Sixty toothed pulleys a year, for the input of a robot's forearm reducer.

The datum is the rear end of the input shaft. The shaft is 30 across and hollow, with two flats, 1 deep and 90° apart, that run 13 mm from its end. The belt is HTD 5M, 9 wide, and comes from a 20-tooth flanged pinion; the ratio is 2:1. Its centre line must run 2.5 mm beyond the shaft's end, because the motor's nut bars, on the housing floor beside it, come to within 4 mm of that end and leave no room further in. A tube, 19.5 across, comes out of the shaft and ends 11 mm beyond it. A lid lies 13 mm beyond the shaft's end, and on the reducer's side screw heads come to within 15 mm of that end.

Peak torque is 1.6 N m at up to 2,550 rpm. The belt is slipped on from the lid's side. It runs dry, under cover.

The belt runs past the end of the shaft, so the teeth can't sit over the grip. I put the grip in a hub behind them, 42 across and 9 long. The shaft then enters the pulley by 13 mm, the whole length of its flats.

Two M4 set screws go through the hub onto the flats. The hub's wall is 6 mm and the flat adds 1, so a 6 mm screw lies below the surface and nothing sticks out as it spins.

Forty teeth give the 2:1 and a diameter of 62.5. The rim is 13 wide for the 9 mm belt. It has no flanges: the pinion's guide the belt, which can then be slipped on from the end. The belt pulls with 1.6/0.032 = 50 N, which aluminium bears easily.

The grooves are 3.2 wide and 2.2 deep, with tips rounded 0.5 to clear the roots of the belt's teeth. They are milled in 6061-T6 together with the hub, so no gear cutter is needed.

The model, in FreeCAD:

```python
"""Roll pulley. Z = 0 is the belt's centre line, so the shaft's end lies at z = -2.5; +Z points to the lid."""

import math
import FreeCAD as App
import Part
from FreeCAD import Vector

LEAD_IN = 0.5
BELT_PITCH = 5
PITCH_LINE = 0.57
GROOVE, GROOVE_DEPTH, TOOTH_TIP = 3.2, 2.2, 0.5              # HTD 5M; the tip's radius clears the root of the belt's tooth
PULLEY_WIDTH = 13
shaft, hub = 30, 9                                         # input shaft, pulley's hub
PULLEY_HUB = 42
LARGE_TEETH = 40


def pulley_radius(teeth):
    return round(teeth * BELT_PITCH / math.tau - PITCH_LINE, 2)


def toothed(teeth):
    """An HTD 5M wheel: round-bottomed grooves in its rim."""
    radius = pulley_radius(teeth)
    side = GROOVE / 2
    root = radius - GROOVE_DEPTH + side                      # centre of the groove's round bottom
    tip_y = side + TOOTH_TIP
    tip_x = math.sqrt((radius - TOOTH_TIP) ** 2 - tip_y ** 2)
    tip_angle = math.atan2(tip_y, tip_x)
    middle = (tip_angle - math.pi / 2) / 2
    mid_x = tip_x + TOOTH_TIP * math.cos(middle)
    mid_y = tip_y + TOOTH_TIP * math.sin(middle)
    rim_x, rim_y = radius * math.cos(tip_angle), radius * math.sin(tip_angle)

    def spot(x, y, angle):
        c, s = math.cos(angle), math.sin(angle)
        return Vector(x * c - y * s, x * s + y * c, 0)

    step = math.tau / teeth
    edges = []
    for i in range(teeth):
        a = (i + 0.5) * step
        edges += [
            Part.Arc(spot(rim_x, -rim_y, a), spot(mid_x, -mid_y, a), spot(tip_x, -side, a)).toShape(),
            Part.LineSegment(spot(tip_x, -side, a), spot(root, -side, a)).toShape(),
            Part.Arc(spot(root, -side, a), spot(root - side, 0, a), spot(root, side, a)).toShape(),
            Part.LineSegment(spot(root, side, a), spot(tip_x, side, a)).toShape(),
            Part.Arc(spot(tip_x, side, a), spot(mid_x, mid_y, a), spot(rim_x, rim_y, a)).toShape(),
            Part.Arc(spot(rim_x, rim_y, a), spot(radius, 0, a + step / 2), spot(rim_x, -rim_y, a + step)).toShape(),
        ]
    return Part.Face(Part.Wire(edges))


half = PULLEY_WIDTH / 2
bottom = -half - hub

wheel = toothed(LARGE_TEETH)
wheel.translate(Vector(0, 0, -half))
pulley = wheel.extrude(Vector(0, 0, PULLEY_WIDTH))
pulley = pulley.fuse(Part.makeCylinder(PULLEY_HUB / 2, hub, Vector(0, 0, bottom))).removeSplitter()

# A bored seat with its lead-in.
pulley = pulley.cut(Part.makeCylinder(shaft / 2, PULLEY_WIDTH + hub, Vector(0, 0, bottom)))
pulley = pulley.cut(Part.makeCone(shaft / 2 + LEAD_IN, shaft / 2, LEAD_IN, Vector(0, 0, bottom)))

# Two set screws go in through the hub, each thread at its major diameter.
wall = PULLEY_HUB / 2 - shaft / 2
screw_z = -(PULLEY_WIDTH + hub) / 2
for way in (Vector(1, 0, 0), Vector(0, 1, 0)):
    start = way * (PULLEY_HUB / 2) + Vector(0, 0, screw_z)
    pulley = pulley.cut(Part.makeCylinder(4 / 2, wall + 1, start, way * -1))

result = pulley.removeSplitter()
Part.show(result)
```
